Four of these carry the two axles of a small solar toy car, 400,000 a year. Each fixes under a 2 mm plate with two M2 screws from above, 5 mm apart along the plate's edge and 3 mm inside it, whose tips reach 8 mm below the plate's underside. A nickel-plated 2 mm axle crosses midway between the screws, 7 mm below that underside, and turns at up to 560 rpm with hardly any torque to spare. A collar or gear hub runs on the axle from 1.1 mm outside the plate's edge and needs about 0.5 mm of free play. The bracket takes up to 40 N upward from the axle and 15 N along it, and the home builder has only a screwdriver.

No spanner means no loose nuts, so the bracket carries its own threads. It is stamped from 0.61 mm DC01+C340 strip, lightly cold-rolled, in a progressive die and zinc plated. Two necks drawn 0.6 mm down from the foot give 1.2 mm of M2 thread, three pitches.

The foot is 10 × 6.5 mm. The leg bends down just outside the plate's edge, which leaves the 0.5 mm of play, and narrows to a round tip of 2.2 mm radius. The axle hole is 2.15 mm, a plain bearing with 0.15 mm of clearance, so that the axle turns freely. A second hole of the same size sits 3.6 mm below the foot's top.

The push along the axle is the hard case: 15 N × 6.7 mm on 10 × 0.61²/6 = 0.62 mm³ gives 160 MPa at the bend. Soft DC01 can yield at 140 MPa, hence the C340 temper, which bears at least 250 MPa. The same moment reaches the screw line, where the holes leave 6 mm of width: 270 MPa in the flat strip alone, so there the part relies on the necks to stiffen it. The pierced screw line should be load tested.

The part in FreeCAD (millimetres):

```python
"""Axle bracket. The foot's top on z = 0, the leg's outer face on x = 0, the leg pointing down."""

from math import acos, atan2, cos, pi, sin, sqrt

import FreeCAD as App
import Part
from FreeCAD import Vector

AXLE_HOLE = 2.15  # plain bearing in the bracket
PLATE_W = 30
SCREW_ROWS = 24  # across the car
SCREW_PITCH = 5  # along the plate's edge
SCREW_D = 2
BRACKET_T = 0.61  # stock strip
BRACKET_W = 10
BRACKET_FOOT = 6.5  # over the outside of the leg
BRACKET_BEND_R = 0.6
BRACKET_SHOULDER = 1.5  # the leg keeps its full width this far down
BRACKET_TIP_R = 2.2
AXLE_DROP = 7  # from the plate's underside to the axle
SPARE_DROP = 3.6  # the bracket's second axle hole
NECK_H = 0.6  # two necks are drawn down from the foot and tapped M2, three pitches long
CORNER_R = 0.8  # of the foot
BRACKET_X = PLATE_W / 2 + BRACKET_T  # outer face of a leg
BRACKET_HOLE_IN = BRACKET_X - SCREW_ROWS / 2


def polar(radius, angle):
    return radius * cos(angle), radius * sin(angle)


def bracket_flank_end():
    """Where the leg's slanted edge runs into its round tip: across, and up from the foot's top."""
    across, up = BRACKET_W / 2, AXLE_DROP - BRACKET_SHOULDER
    x, z = polar(BRACKET_TIP_R, atan2(up, across) - acos(BRACKET_TIP_R / sqrt(across**2 + up**2)))
    return x, z - AXLE_DROP


def section_point(x, z):
    return Vector(x, -BRACKET_W / 2, z)


# foot and bend
bend = -(BRACKET_BEND_R + BRACKET_T)  # x and z of the bend's centre
inner = bend + BRACKET_BEND_R * cos(pi / 4)
outer = bend + (BRACKET_BEND_R + BRACKET_T) * cos(pi / 4)
inside = Part.makePolygon([
    section_point(0, bend),
    section_point(0, -BRACKET_SHOULDER),
    section_point(-BRACKET_T, -BRACKET_SHOULDER),
    section_point(-BRACKET_T, bend),
])
foot = Part.makePolygon([
    section_point(bend, -BRACKET_T),
    section_point(-BRACKET_FOOT, -BRACKET_T),
    section_point(-BRACKET_FOOT, 0),
    section_point(bend, 0),
])
inner_bend = Part.Arc(section_point(-BRACKET_T, bend), section_point(inner, inner),
                      section_point(bend, -BRACKET_T)).toShape()
outer_bend = Part.Arc(section_point(bend, 0), section_point(outer, outer),
                      section_point(0, bend)).toShape()
section = Part.Wire(inside.Edges + [inner_bend] + foot.Edges + [outer_bend])
bracket = Part.Face(section).extrude(Vector(0, BRACKET_W, 0))
corners = [e for e in bracket.Edges
           if abs(e.CenterOfMass.x + BRACKET_FOOT) < 1e-4 and abs(e.Length - BRACKET_T) < 1e-4]
bracket = bracket.makeFillet(CORNER_R, corners)

# leg
flank_y, flank_z = bracket_flank_end()
sides = Part.makePolygon([
    Vector(0, -flank_y, flank_z),
    Vector(0, -BRACKET_W / 2, -BRACKET_SHOULDER),
    Vector(0, BRACKET_W / 2, -BRACKET_SHOULDER),
    Vector(0, flank_y, flank_z),
])
tip = Part.Arc(Vector(0, flank_y, flank_z), Vector(0, 0, -AXLE_DROP - BRACKET_TIP_R),
               Vector(0, -flank_y, flank_z)).toShape()
leg = Part.Face(Part.Wire(sides.Edges + [tip])).extrude(Vector(-BRACKET_T, 0, 0))
for drop in (AXLE_DROP, SPARE_DROP):
    leg = leg.cut(Part.makeCylinder(AXLE_HOLE / 2, BRACKET_T + 2, Vector(-BRACKET_T - 1, 0, -drop),
                                    Vector(1, 0, 0)))

# necks and their screw holes
neck_h = BRACKET_T + NECK_H
places = [Vector(-BRACKET_HOLE_IN, y, -neck_h) for y in (-SCREW_PITCH / 2, SCREW_PITCH / 2)]
necks = [Part.makeCylinder((SCREW_D + BRACKET_T) / 2, neck_h, p) for p in places]
bracket = bracket.multiFuse([leg] + necks).removeSplitter()
for p in places:
    bracket = bracket.cut(Part.makeCylinder(SCREW_D / 2, neck_h + 2, p - Vector(0, 0, 1)))

result = bracket
Part.show(result)
```
